We need a lid for the gear case that swings a toy robot's legs, 200,000 a year. Datum: the hip axis at the case's seam. Positions are (back, up), then distance out.

- Case rim, 1.2 mm wide: from 13 mm forward to 17 mm back, and from 13 mm below to 33.6 mm above. Its bosses for 2 mm screws stand at (-8.3, 19.7), (9, 30.6) and (10, -9.9).
- Two 1.5 mm gear pins at (-0.3, 12.5) and (6.4, 19.9) end 2.0 mm out and need support, up to 5 N each. Their gears, 15.7 mm across, end at -1.3 and +1.2 mm.
- Motor at (-0.9, 26.5): its face is at -2.8 mm and must not creep out. Its pinion is 5.8 mm across.
- A 6 mm hub turns through the lid on the axis. A lever, 18 mm across, turns 4.0 mm out.
- A spring arm 9.5 mm out, its underside 1.95 mm below the axis, presses down with 1.2 N at 10.5 mm back.
- A body screw, 8.5 mm out and 15 mm up, clamps whatever lies 1.5 to 3 mm back.

The lid closes the case, supports the two gear pins and keeps the motor in. It is a shallow ABS tray, 3.5 mm deep with a 1.2 mm floor. All its features point along the hip axis, so the mould needs no side cores.

Two bosses with 1.6 mm holes take the pin ends and stop 0.15 mm short of the gears. Ending 2.0 mm out, the pin at (6.4, 19.9) enters its hole by only 0.65 mm, and between the hole's lead-in and the pin's bevel just 0.25 mm bears, which the tolerances of pin and mouldings can use up. So the case's designer is asked to make the hole that grips this pin 0.5 mm shallower, 3.85 mm instead of 4.35 mm. The same 10 mm pin then ends 2.5 mm out, enters the lid by 1.15 mm and bears on 0.75 mm. Its hole in the lid goes 0.5 mm deeper than the other to suit, to 2.7 mm out, and leaves 0.8 mm of floor. Two 1.8 mm posts end 0.2 mm from the motor's face. They stand 4.6 mm from its axis, which leaves 0.8 mm to the pinion. The hub runs in a 6.2 mm hole, and the outer face stays 0.5 mm from the lever.

Outside, a peg under the spring arm takes its force. It is 2.2 mm at the tip and about 2.5 mm at the root. The arm bears 6 mm from the face: 1.2 N x 6 mm over a section modulus of 1.5 mm³ is about 5 MPa.

A 1.5 mm ear fills the body's clamping gap. Its fork opens outward, so the screw's slot moulds without a slide.

The model, in FreeCAD:

```python
"""Kick lid. x runs outward, y back and z up; the brief's datum, the hip axis at the seam, lies at (8, 0, 55)."""

import math
import FreeCAD as App
import Part
from FreeCAD import Vector

WALL, DRAFT, RIB_DRAFT = 1.2, 1.0, 0.6
CLEAR_D = 2.2
BOSS_D = 4.2
END_PLAY = 0.15
MODULE = 0.5
MOTOR_TEETH = 9
PINION_TEETH = 10
SPUR_TEETH = 30
HIP_TEETH = 40
PIN_SEAT = 1.6
PIN_BOSS = 3.5
PIN_ROOM = 0.2
MOTOR_PLAY = 0.2


def toward(centre, distance, angle):
    return centre[0] + distance * math.cos(math.radians(angle)), centre[1] + distance * math.sin(math.radians(angle))


def apart(teeth, mate):
    return MODULE * (teeth + mate) / 2


def rect(u0, u1, v0, v1):
    return [(u0, v0), (u1, v0), (u1, v1), (u0, v1)]


HIP = (0, 55)
CASE_HALF = 11.5
CASE_SEAM = 8
HIP_HUB_D = 6
KICK_LEAN = 91.5
KICK_GEAR_AT = toward(HIP, apart(HIP_TEETH, PINION_TEETH), KICK_LEAN)
KICK_FIRST_AT = toward(KICK_GEAR_AT, apart(SPUR_TEETH, PINION_TEETH), 48)
KICK_MOTOR_AT = toward(KICK_FIRST_AT, apart(SPUR_TEETH, MOTOR_TEETH), 138)
KICK_MOTOR_X = 5.2
KICK_FIRST_X = 9.2
KICK_GEAR_X = 6.7
KICK_PIN_X = 10
KICK_FIRST_PIN_X = 10.5  # the first gear's pin ends further out, so that 0.75 mm of it bears in the lid
KICK_CASE = [(13, 42, 2), (13, 66), (17, 70, 3), (17, 81, 4), (11.5, 88.6, 3), (-7, 88.6, 3), (-11.3, 83.5, 3), (-11.3, 65.5), (-13, 63.8), (-13, 42, 12.8)]
DRUM_STEP = 0.7  # the lid stands in from the case's rim by about this much
DRUM_END = [(CASE_HALF - 0.4, DRUM_STEP + 0.1), (CASE_HALF, DRUM_STEP + 0.4)]  # x and inset
CASE_SCREWS = [(-8.3, 74.7), (9, 85.6), (10, 45.1)]
SPRING_WIRE = 0.5
SPRING_R = 1.7
SPRING_SEAT_Z = HIP[1] - SPRING_R - SPRING_WIRE / 2
ANCHOR_D, ANCHOR_X, ANCHOR_AT = 2.2, 27, (10.5, SPRING_SEAT_Z - 1.17)  # the peg under the spring's fixed arm
SEAM_Y = 3
TORSO_SCREW_X, TORSO_SCREW_Z, EAR_T, EAR_HALF, EAR_TIP = 16.5, 70, 1.5, 2.8, 19.1
X_AXIS = Vector(1, 0, 0)


def sketch(x, corners, inset=0):
    """Start, middle, end and centre of each corner of an anticlockwise outline that is moved inward by inset."""
    flat = [Vector(x, c[0], c[1]) for c in corners]
    arcs = []
    for k, corner in enumerate(corners):
        a = (flat[k] - flat[k - 1]).normalize()
        b = (flat[(k + 1) % len(flat)] - flat[k]).normalize()
        left = [X_AXIS.cross(a), X_AXIS.cross(b)]
        point = flat[k] + (left[0] + left[1]) * (inset / (1 + a.dot(b)))
        if len(corner) > 2:
            radius = corner[2] - inset
            reach = radius * math.tan(a.getAngle(b) / 2)
            centre = point - a * reach + left[0] * radius
            middle = centre + (point - centre).normalize() * radius
            arcs.append((point - a * reach, middle, point + b * reach, centre))
        else:
            arcs.append((point, point, point, point))
    return arcs


def face(arcs):
    """The flat face inside an outline."""
    edges = []
    for (start, middle, end, _), following in zip(arcs, arcs[1:] + arcs[:1]):
        if (end - start).Length > 1e-6:
            edges.append(Part.Arc(start, middle, end).toShape())
        edges.append(Part.LineSegment(end, following[0]).toShape())
    return Part.Face(Part.Wire(edges))


def lofted(*sections):
    """A solid with flat and conical sides through sections (x, outline) or (x, outline, inset)."""
    rings = [sketch(*section) for section in sections]
    faces = [face(rings[0]), face(rings[-1])]
    for low, high in zip(rings, rings[1:]):
        for k in range(len(low)):
            start, _, end, centre = low[k - 1]
            high_start, _, high_end, _ = high[k - 1]
            if (end - start).Length > 1e-6:
                angle = math.degrees((start - centre).getAngle(end - centre))
                faces.append(Part.LineSegment(start, high_start).toShape().revolve(centre, X_AXIS, angle))
            faces.append(Part.Face(Part.makePolygon([end, low[k][0], high[k][0], high_end, end])))
    return Part.Solid(Part.Shell(faces))


def lean(depth, draft):
    return abs(depth) * math.tan(math.radians(draft))


def extruded(corners, start, end, draft, inset=0):
    """An outline drawn from start to end, narrowing by the draft."""
    return lofted((start, corners, inset), (end, corners, inset + lean(end - start, draft)))


def revolved(at, profile):
    """A solid of revolution through (diameter, x) points."""
    corners = [(0, profile[0][1]), *profile, (0, profile[-1][1])]
    points = [Vector(x, at[0] + d / 2, at[1]) for d, x in corners]
    return Part.Face(Part.makePolygon(points + points[:1])).revolve(Vector(0, at[0], at[1]), X_AXIS, 360)


def post(at, d, tip, root, chamfer=0):
    """A boss or a core pin that is d across at its tip and widens toward its root."""
    nose = [(d - 2 * chamfer, tip), (d, tip + math.copysign(chamfer, root - tip))] if chamfer else [(d, tip)]
    return revolved(at, [*nose, (d + 2 * lean(root - tip, RIB_DRAFT), root)])


def hole(at, d, mouth, floor, lead=0.25):
    """A straight pin hole with a lead-in at its mouth."""
    return revolved(at, [(d + 2 * lead, mouth), (d, mouth + math.copysign(lead, floor - mouth)), (d, floor)])


def ear_slot():
    """The fork of an ear that the lower torso screw passes."""
    z = TORSO_SCREW_Z
    return extruded(rect(0, 6, z - CLEAR_D / 2, z + CLEAR_D / 2), TORSO_SCREW_X - CLEAR_D / 2, EAR_TIP, -DRAFT)


def case_ear():
    """A forked ear that the lower torso screw clamps."""
    z = TORSO_SCREW_Z
    ear = extruded(rect(SEAM_Y - EAR_T, SEAM_Y, z - EAR_HALF, z + EAR_HALF), CASE_HALF - 0.5, EAR_TIP, RIB_DRAFT, -0.03)
    return ear.cut(ear_slot())


KICK_PINS = [(KICK_GEAR_AT, KICK_GEAR_X, KICK_PIN_X), (KICK_FIRST_AT, KICK_FIRST_X, KICK_FIRST_PIN_X)]  # place, x of the gear's outer end, outer end of the pin

floor = CASE_HALF - WALL
lid = lofted((CASE_SEAM, KICK_CASE, DRUM_STEP - 0.1), *((x, KICK_CASE, inset) for x, inset in DRUM_END))
lid = lid.cut(lofted((CASE_SEAM, KICK_CASE, WALL + DRUM_STEP - 0.1), (floor, KICK_CASE, WALL + DRUM_STEP)))
inside = lofted((CASE_SEAM, KICK_CASE, 1.2), (floor + 0.3, KICK_CASE, 1.4))
lid = lid.fuse(case_ear()).removeSplitter()
lid = lid.fuse(post(ANCHOR_AT, ANCHOR_D, ANCHOR_X, CASE_HALF - 0.5, chamfer=0.6)).removeSplitter()
for at, x, end in KICK_PINS:
    lid = lid.fuse(post(at, PIN_BOSS, x + END_PLAY, floor)).removeSplitter()
    lid = lid.cut(hole(at, PIN_SEAT, x + END_PLAY, end + PIN_ROOM))
for angle in (45, 190):  # posts that keep the motor in its sleeve
    lid = lid.fuse(post(toward(KICK_MOTOR_AT, 4.6, angle), 1.8, KICK_MOTOR_X + MOTOR_PLAY, floor)).removeSplitter()
for at in CASE_SCREWS:
    lid = lid.fuse(post(at, BOSS_D + 0.6, CASE_SEAM, floor + 0.3).common(inside)).removeSplitter()
    lid = lid.cut(hole(at, CLEAR_D, CASE_HALF, CASE_SEAM))
lid = lid.cut(hole(HIP, HIP_HUB_D + 0.2, floor, CASE_HALF))

result = lid.removeSplitter()
Part.show(result)
```
